This shaft carries one wheel of a 260 kg robot and takes up to 110 Nm from a gearbox shaft, 20 mm thick and 40 mm long, whose 6 mm key lies 11 to 37 mm from the gearbox's face and stands 12.6 mm from the axis. From that same face, a locknut M35 × 1.5 sits at 4 to 13 mm, taper roller bearings of 35 mm bore at 13 to 27 and 55 to 69 mm with a fixed 35.15 mm flameproof bush between them, a 42 mm lip seal at 69.5 to 76.5 mm, and the wheel's 6 mm disc at 87.5 mm, with a 60 mm centre hole and four M10 bolts on a 100 mm circle. The tyre presses with 638 N, or 1.9 kN in a jolt, at 65 mm and can be pushed sideways with 574 N at 140 mm radius; 480 a year, outdoors.

The key decides the steel. At 10 mm radius 110 Nm is 11 kN, on a flank of about 20 × 3 mm: 183 MPa, too near mild steel's yield. Quenched and tempered 42CrMo4 has ample reserve and is turned from bar.

The bore for the gearbox shaft is blind, so the keyway is slotted into a 26.4 mm recess at 40 to 46 mm, where the tool runs out. The wall there, 4.3 mm, is the weakest section. The tyre's load sits over the outer bearing, and even the whole side moment, 574 × 0.14 = 80 Nm, gives only 28 MPa there, and the torque 19 MPa in shear.

Only the outer bearing's seat is 0.02 mm oversize. The rest is 35 mm and threaded at its end, so the inner bearing slides on and the locknut sets both. A shoulder at 69 mm, 42 mm across, stops the outer bearing and carries the seal.

A flange 118 mm across and 10 mm thick is tapped for the wheel bolts, and a 59.9 mm pilot centres the wheel. The shaft is nickel plated.

The model, in FreeCAD:

```python
"""Wheel shaft."""

import FreeCAD as App
import Part
from FreeCAD import Vector
from math import cos, radians, sin

LEAD_IN = 0.5
PRESS = 0.02  # interference of a bearing ring in or on its seat
RIM_WEB = 6
WHEEL_PCD, WHEEL_PILOT = 100, 60  # hub face 4 x M10 on PCD 100
OUTPUT_D = 20
OUTPUT_L = 40
KEY_W = 6
KEYWAY_TOP = 12.8
RUN_OUT_D, RUN_OUT_L = 26.4, 6  # the keyway ends in this recess
TAPER_BORE = 35
TAPER_W = 14
TAPER_Z = (13, 55)
HUB_SEAL_D = 42
SHAFT_START, SHAFT_FLANGE_D, SHAFT_FLANGE_Z = 4, 118, (77.5, 87.5)


def circle(d, count, z=0, start=0):
    return [Vector(d / 2 * cos(a), d / 2 * sin(a), z) for a in (radians(start + 360 * k / count) for k in range(count))]


def outline(points):
    return Part.Face(Part.makePolygon(points + points[:1]))


def section(*steps):
    """The half section of a round piece, from corners (diameter, z) or (diameter, z, chamfer)."""
    ring, points = [Vector(s[0] / 2, 0, s[1]) for s in steps], []
    for k, (step, p) in enumerate(zip(steps, ring)):
        points += [p + (q - p).normalize() * step[2] for q in (ring[k - 1], ring[(k + 1) % len(ring)])] if len(step) > 2 else [p]
    return outline(points)


def holes(places, d, depth):
    return [Part.makeCylinder(d / 2, depth, p - Vector(0, 0, depth)) for p in places]


shoulder, (inner, outer), pilot = TAPER_Z[1] + TAPER_W, SHAFT_FLANGE_Z, WHEEL_PILOT - 0.1
profile = section((TAPER_BORE, SHAFT_START, 1), (TAPER_BORE, TAPER_Z[1]), (TAPER_BORE + PRESS, TAPER_Z[1] + 1), (TAPER_BORE + PRESS, shoulder),
                  (HUB_SEAL_D, shoulder, LEAD_IN), (HUB_SEAL_D, inner), (SHAFT_FLANGE_D, inner, LEAD_IN), (SHAFT_FLANGE_D, outer, LEAD_IN),
                  (pilot, outer), (pilot, outer + RIM_WEB, 1), (0, outer + RIM_WEB), (0, OUTPUT_L + 8), (OUTPUT_D, OUTPUT_L + 8), (OUTPUT_D, OUTPUT_L + RUN_OUT_L),
                  (RUN_OUT_D, OUTPUT_L + RUN_OUT_L), (RUN_OUT_D, OUTPUT_L), (OUTPUT_D, OUTPUT_L), (OUTPUT_D, SHAFT_START, LEAD_IN))
shaft = profile.revolve(Vector(0, 0, 0), Vector(0, 0, 1), 360)
keyway = Part.makeBox(KEYWAY_TOP, KEY_W, OUTPUT_L - SHAFT_START, Vector(0, -KEY_W / 2, SHAFT_START))
shaft = shaft.cut([keyway] + holes(circle(WHEEL_PCD, 4, outer, 45), 10, outer - inner))

result = shaft
Part.show(result)
```
